A brake caliper's piston, chromed and 33.92 mm across, slides in a 34 mm bore, and this ring must hold DOT 3 or 4 fluid at up to 16 MPa and also draw the piston back 0.1 to 0.3 mm when the pressure falls. It lies in a groove of the bore, 39.6 mm across and 4 mm wide, whose edge towards the pad has a 0.5 mm chamfer for it to lean into. It sees −40 to 120 °C and swells somewhat in the fluid; 50,000 are required per year.

To pull the piston back the ring must grip it and lean over, not roll or slide. A square-cut section does that, where a round one would roll.

It is EPDM, which suits glycol fluid. Free, the ring is 33.4 mm inside, 39.8 mm outside and 3 mm wide. The bore is 0.5 mm under the piston, so it grips all round.

Its section is 3.2 mm deep in a space of (39.6 − 33.92) / 2 = 2.84 mm, a squeeze of 11%. It fills 9.6 of 11.4 mm², or 84% of the groove, so there is room for heat and swelling before it jams.

The mould parts at one end face, which keeps flash off the bore that seals. The amount of draw-back is to be tested.

The model, in FreeCAD:

```python
"""Piston seal."""

import FreeCAD as App
import Part
from FreeCAD import Vector

bore = 33.4
outside = 39.8
height = 3

ring = Part.makeCylinder(outside / 2, height)
result = ring.cut(Part.makeCylinder(bore / 2, height))
Part.show(result)
```
